In a cooled drawer stack a fan blows air forward through a baffle and along the sample plates. This duct brings part of it back along the liner's side wall, past the baffle, to the cooler. Sizes in mm: heights from the top edge of the drawer slide below, depths from the liner's front end, widths from the wall's face.

- Next slide above: underside at height 38.
- Baffle: edge 11.5 from the wall, 235.5 to 237 back. Air must come out behind it, with little leaking past.
- Drawer tray: its sides end at height -5.5; its rear wall travels past, 14.3 from the wall.
- Air taken in within 40 of the front.
- Flow 4.8 m³/h, at no more than about 4 m/s.
- Condensate at 4 °C, air to 37 °C.
- 1,200 a year.

At 4 m/s, a flow of 4.8 m³/h needs 4.8/3600/4 = 0.00033 m², or 330 mm². The space is shallow, so the liner's wall serves as the fourth side and the duct is an open channel bonded to it by its two edges.

The channel is 35 mm high and 11 mm deep with 1 mm walls, which leaves a bore of 33 x 10 mm, just the area needed. Walls of 2 mm would cut it to 279 mm². The height leaves 1 mm to the slide below and 2 mm to the one above. The depth stops 0.5 mm short of the baffle's edge, so little air leaks there, and clears the moving tray by 3.3 mm.

It runs from 30 to 240 mm, ending 3 mm behind the baffle.

PVC does not corrode in condensate, and an extruded channel only needs sawing to length. The piece weighs about 16 g, which 420 mm² of bonded edge holds easily.

CAD program (build123d, mm):

```python
"""Duct. A channel whose legs are bonded to the liner's wall.

Z runs along the duct, X across its height and Y toward the wall. The origin is at
mid-length and mid-height, on the face away from the wall: in the brief's measures
135 back from the liner's front end, 18.5 above the slide and 11 from the wall.
"""

from build123d import *

DUCT_Y = (30, 240)
DUCT_DEEP = 11
DUCT_WALL = 1
DUCT_H = 35
high = DUCT_H

with BuildPart() as duct:
    with BuildSketch():
        Rectangle(high, DUCT_DEEP, align=(Align.CENTER, Align.MIN))
        with Locations((0, DUCT_WALL)):
            Rectangle(high - 2 * DUCT_WALL, DUCT_DEEP, align=(Align.CENTER, Align.MIN), mode=Mode.SUBTRACT)
    extrude(amount=(DUCT_Y[1] - DUCT_Y[0]) / 2, both=True)

result = duct.part
```
